Our glass loader runs on two wheel axles, 40 mm thick. Each needs a bearing at mid-length, because the wheels stand outside the end bearings and bow it. Design the member that holds this bearing.

Measure from the outer face of the trolley's rack beam, a 160 mm high hollow section whose top is level with the underside of the track channel. The axle runs parallel to that face, 185 mm out and 99 mm below the beam's top. The channel covers the strip from 162 to 212 mm out and can be welded to. The bearing is a UCP208 block hung upside down: axle to foot 49 mm, length 184, width 54, two M12 bolts 137 apart. Once the carriage is on, its beam runs 21 mm above the channel's underside, from 60 to 140 mm out, and nothing under it can be reached from above.

The axle pulls down with up to 3 kN. Dry hall, glass dust. We build 120 a year.

The bearing's foot lies 99 - 49 = 50 mm below the beam's top. A hollow section 50 mm high therefore fills the space exactly: its top meets the channel and its underside is the bearing's seat, with no packing. I take 80 x 50 x 6 in S235, sawn square and welded to the beam's face and the channel.

It is 300 mm long. The block ends 185 + 92 = 277 mm out, so 23 mm remain beyond it, and the 80 mm width leaves 13 mm on each side of the 54 mm foot.

The carriage's beam covers the inner bolt, and no spanner reaches a nut that deep inside the section. The lower wall gets two 16 mm holes for M12 rivet nuts, 116.5 and 253.5 mm from the rack beam, drilled in a jig. The upper wall stays whole. Each bolt carries about 1.5 kN, which the 6 mm wall takes easily. The hanger is painted after welding.

The model, in build123d:

```python
"""Axle hanger."""

import functools
from build123d import *

STEEL = "mild steel S235"
GREY = "#45474c paint"
UP = (0, 0, 1)
RIVET_NUTS = {5: (7, 12), 6: (9, 15), 8: (11, 17), 10: (13, 20), 12: (16, 24)}  # hole, length
PILLOWS = {25: (36.5, 140, 105, 38, 16, 68, 34, 10), 40: (49, 184, 137, 54, 19, 94, 56, 12),
           50: (57, 206, 159, 60, 22, 108, 62, 16), 60: (70, 241, 184, 70, 24, 136, 65, 16)}
AXLE_D = 40
AXLE_Y = 1465
TROLLEY_TUBE = (80, 50, 6)
BOGIE_Y = (1180, 1580)
RACK_Y = 1240
RACK_TUBE = (80, 160, 5)
pieces = {}


def piece(**facts):
    """Enters the piece of a make_ function in the list of pieces."""
    def enter(make):
        folder = make.__name__.removeprefix("make_")
        words = folder.capitalize().split("_")
        name = " ".join(word.upper() if word[1:].isdigit() else word for word in words)
        pieces[name] = facts if "bought" in facts else {"folder": folder, **facts}
        return functools.cache(make)
    return enter


def made(finish=GREY, material=STEEL, **facts):
    return piece(material=material, finish=finish, **facts)


def span(size):
    return size if isinstance(size, tuple) else (-size / 2, size / 2)


def facing(at, way):
    return Plane(origin=at, z_dir=way)


def grid(xs, ys, zs):
    return [(x, y, z) for x in xs for y in ys for z in zs]


def both(size):
    return -size, size


def rods(d, feet, way, length, mode=Mode.ADD):
    with Locations(*[facing(at, way).location for at in feet]):
        Cylinder(d / 2, length, align=(Align.CENTER, Align.CENTER, Align.MIN), mode=mode)


def holes(d, mouths, way, depth):
    rods(d, mouths, way, depth, Mode.SUBTRACT)


def tube(section, length):
    """Hollow section (width, height, wall) along x, lying on z = 0."""
    width, height, wall = section
    x0, x1 = span(length)
    with BuildSketch(Plane.YZ.offset(x0)) as sketch:
        with Locations((0, height / 2)):
            RectangleRounded(width, height, 1.5 * wall)
            RectangleRounded(width - 2 * wall, height - 2 * wall, wall / 2, mode=Mode.SUBTRACT)
    extrude(sketch.sketch, amount=x1 - x0)


def pillow_bolts(bore):
    """Where a pillow block's bolts bear."""
    height, _, pitch, _, foot, *_ = PILLOWS[bore]
    return grid(both(pitch / 2), [0], [foot - height])


def axle_bearer(length):
    with BuildPart() as bearer:
        tube(TROLLEY_TUBE, length)
        holes(RIVET_NUTS[12][0], [(AXLE_Y + x, 0, 0) for x, _, _ in pillow_bolts(AXLE_D)], UP, TROLLEY_TUBE[2])
    return bearer.part


RACK_BEAM_FACE = RACK_Y + RACK_TUBE[0] / 2


@made()
def make_axle_hanger():
    """It carries an axle's middle bearing, which keeps the axle's bow near 2 mm at 3 kN.
    x is measured from the trolley's middle: the rack beam's outer face lies at 1280. The bearing's seat is z = 0."""
    return axle_bearer((RACK_BEAM_FACE, BOGIE_Y[1]))


result = make_axle_hanger()
```
